The shoulder of a wheelchair arm has a fixed shaft whose square ends sit in two side plates. A screw at each end must draw the shaft tight into its plate, and this part takes the screw's pull.
- Side plate: flat outer face with a square hole, 9.2 mm across flats and about 11.7 mm across its rounded corners.
- Shaft end: 0.3 mm below that face, with an M5 thread on its axis.
- A push-on cover, 27 mm across and 5 mm high overall, must grip this part and sit flat on the plate. Nothing may stand up under it.
- The screw is tightened once and stays; the cover comes off for service.
- Indoor use with some rain.
- 20 a year.

The part has to bridge the square hole, hide a screw head and hold a cover. It is a plain disc turned from 6061 bar, 20 mm across and 4 mm thick.

At 20 mm it bears on a ring almost 4 mm wide outside the hole's corners, and leaves the cover a 3.5 mm rim. The screw head has to be flush, so the hole is countersunk to 11.2 mm. That takes 2.85 mm of the thickness and leaves 1.15 mm of straight hole under the cone, just where the disc spans the opening. The 0.3 mm gap to the shaft's end means the disc presses on the plate and doesn't bottom on the shaft.

Both rims have a 0.3 mm chamfer, so the cover starts easily when it is pushed on.

The model, in CadQuery:

```python
"""Pivot washer. Under the cover"""

import cadquery as cq

CLEAR = {2: 2.4, 2.5: 2.9, 3: 3.4, 4: 4.5, 5: 5.5, 6: 6.6}
SUNK_HEAD = 2.24
PIVOT_WASHER = (20, 4)
LEAD = 0.3

disc = (
    cq.Workplane("XY")
    .circle(PIVOT_WASHER[0] / 2)
    .extrude(PIVOT_WASHER[1])
    .edges("%CIRCLE")
    .chamfer(LEAD)
    .faces(">Z")
    .workplane(origin=(0, 0, PIVOT_WASHER[1]))
    .cskHole(CLEAR[5], SUNK_HEAD * 5, 90)
)

result = disc
```
